Behind the winding of a robot's servo motor, one piece has to hold the brake, the rear bearing and the resolver. All depths are from the motor housing's rear face.

- Housing: octagon, 220 mm across flats, with a 188 mm bore 5 mm deep. Four M8 tie screws on a 108 mm radius reach 15 mm past the face.
- Brake: 140 mm diameter, 36 mm long, its back at 42 mm. Three M5 threads on a 124 mm circle. Holds 80 N m.
- Bearing 30x62x16 from 43 mm, then a wave washer 2 mm high that pushes it forward with 250 N. Radial load 1.3 kN.
- Resolver: 37 mm diameter, starting at 64 mm.
- A cover with four M5 screws on a 94 mm radius closes the rear, at 68 mm.
- Two plugs, an earth screw, and leads from winding and brake to the plugs.
- Annual need: 4,500.

The wave washer decides the bearing fit. It must slide the outer ring forward, so the seat is bored to 62 mm without interference and 19 mm deep, for ring and washer.

The body is an A356 sand casting, an octagon 68 mm long. A cast pocket, 178 mm wide, swallows the 140 mm brake. Register, brake face and bearing seat all open to the front and are machined from that side, which keeps brake and bearing true to the housing.

The floor behind the brake is 26 mm thick. M5x35 screws pass through it from the rear and have 9 mm left for the brake's threads. On the rear face the resolver sits in a recess 4 mm deep, and 2 mm of metal separate it from the relief behind the bearing.

Holes of 8 and 5.5 mm bring the leads out under the power plug. Each plug has a reamed 5 mm peg hole, and an M6 thread takes the earth lug.

The part in CadQuery (millimetres):

```python
"""Large rear shield, in its motor's coordinates: z = 0 is the motor's flange face, z = 194 the housing's rear face, and +z points to the rear."""

import math
import cadquery as cq

STOCK, DRAFT, LEAD = 3, 1.5, 1  # machining stock on castings, their draft in degrees, lead-in chamfer of seats
SLIP = 0.04
PILOT = 0.15
PITCH = {5: 0.8, 6: 1, 8: 1.25}
CLEAR = {5: 5.5}

across = 220  # over the flats of the octagon
corner = 50  # cut off each corner
stator = 190
housing_end = 194
shield_end = 262
tie = (8, 108, 200)  # thread, radius, length
rear_bearing = (30, 62, 16)
brake = (140, 36)  # diameter, length
plug_angle = 18
WAVE_WASHER = 2  # as fitted behind the rear bearing
RESOLVER = (10, 37, 16)  # size 15: bore, outside, width
TIE_ANGLE = 28
COVER_SCREWS = 94

floor = shield_end - 7 - WAVE_WASHER - rear_bearing[2] - 1  # that the brake is screwed to
register_end = housing_end - 4


def polar(radius, angle):
    return radius * math.cos(math.radians(angle)), radius * math.sin(math.radians(angle))


def drilled(*steps):
    """A hole down from z = 0 through (diameter, depth) steps, with the drill's cone at its end."""
    points, top = [(0, 0)], 0
    for d, depth in steps:
        points += [(d / 2, -top), (d / 2, -depth)]
        top = depth
    points.append((0, -depth - 0.3 * d))
    return cq.Workplane("XZ").polyline(points).close().revolve(360, (0, 0, 0), (0, 1, 0)).val()


def tapped(d, depth):
    pitch = PITCH[d]
    return drilled((d, depth), (round(d - pitch + 0.01, 1), depth + 3 * pitch))


# octagonal casting, faced at the housing and at the cover
flat = across / 2 + 0.5
side = across / 2 - corner + 0.5 * math.tan(math.pi / 8)
octagon = [(flat, side), (side, flat), (-side, flat), (-flat, side),
           (-flat, -side), (-side, -flat), (side, -flat), (flat, -side), (flat, side)]
body = (
    cq.Workplane("XY", origin=(0, 0, housing_end - STOCK))
    .placeSketch(cq.Sketch().polygon(octagon).vertices().fillet(6))
    .extrude(shield_end - housing_end + STOCK, taper=1)
)
body = body.cut(
    cq.Workplane("XY", origin=(0, 0, housing_end - 10)).rect(1.2 * across, 1.2 * across).extrude(10)
)

# spigot in the housing
spigot = (
    cq.Workplane("XY", origin=(0, 0, register_end))
    .circle((stator - 2 - PILOT) / 2)
    .extrude(housing_end - register_end)
    .faces("<Z").edges().chamfer(LEAD / 2)
)
body = body.union(spigot)

# cast hollow
hollow = (
    cq.Workplane("XY", origin=(0, 0, housing_end - 10))
    .circle(max(stator / 2 - 6, brake[0] / 2 + 7))
    .extrude(floor - STOCK - housing_end + 10, taper=DRAFT)
)
body = body.cut(hollow)

# brake face, bearing seat, relief under the inner ring, shaft hole and resolver seat
brake_r = brake[0] / 2 + 2
bearing_r = rear_bearing[1] / 2
relief_r = bearing_r - 6
shaft_r = RESOLVER[1] / 2 - 2
resolver_r = (RESOLVER[1] + SLIP) / 2
bores = (
    cq.Workplane("XZ")
    .polyline([
        (0, floor - STOCK - 1),
        (brake_r, floor - STOCK - 1),
        (brake_r, floor),
        (bearing_r + LEAD, floor),
        (bearing_r, floor + LEAD),
        (bearing_r, shield_end - 7),
        (relief_r, shield_end - 7),
        (relief_r, shield_end - 6),
        (shaft_r, shield_end - 6),
        (shaft_r, shield_end - 4),
        (resolver_r, shield_end - 4),
        (resolver_r, shield_end - 0.5),
        (resolver_r + 0.5, shield_end),
        (0, shield_end),
    ])
    .close()
    .revolve(360, (0, 0, 0), (0, 1, 0))
)
body = body.cut(bores)

# tie threads, from the housing's side
face = cq.Workplane(cq.Plane((0, 0, housing_end), (1, 0, 0), (0, 0, -1)))
tie_head = tie[0] + 1  # where the tie screws' heads bear, sunk into the flange
tie_thread = tapped(tie[0], tie_head + tie[2] - housing_end + 3)
body = (
    body.copyWorkplane(face)
    .polarArray(tie[1], -TIE_ANGLE, 360, 4)
    .cutEach(lambda loc: tie_thread.moved(loc), True)
)

# brake screws, and holes for the winding's and the brake's lead, under the power plug
back = cq.Workplane("XY", origin=(0, 0, shield_end))
winding_lead = polar(min(brake[0] / 2 + 5, stator / 2 - 8), plug_angle)
brake_lead = polar(brake[0] / 2 - 7, plug_angle + 6)
body = body.copyWorkplane(back).polarArray((brake[0] - 16) / 2, 60, 360, 3).hole(CLEAR[5])
body = body.copyWorkplane(back).pushPoints([winding_lead]).hole(8)
body = body.copyWorkplane(back).pushPoints([brake_lead]).hole(5.5)

# plug pegs
u, v = polar(brake[0] / 2 - 1, plug_angle)
peg_hole = drilled((5, 10))
body = (
    body.copyWorkplane(back)
    .pushPoints([(u + 2, v - 9), (u + 2, 9 - v)])
    .cutEach(lambda loc: peg_hole.moved(loc), True)
)

# earth thread, its lug toward the power plug
earth_thread = tapped(6, 14)
body = (
    body.copyWorkplane(back)
    .pushPoints([(-28, round(v) + 6)])
    .cutEach(lambda loc: earth_thread.moved(loc), True)
)

# cover threads
cover_thread = tapped(5, 12)
body = (
    body.copyWorkplane(back)
    .polarArray(COVER_SCREWS, 45, 360, 4)
    .cutEach(lambda loc: cover_thread.moved(loc), True)
)

result = body
```
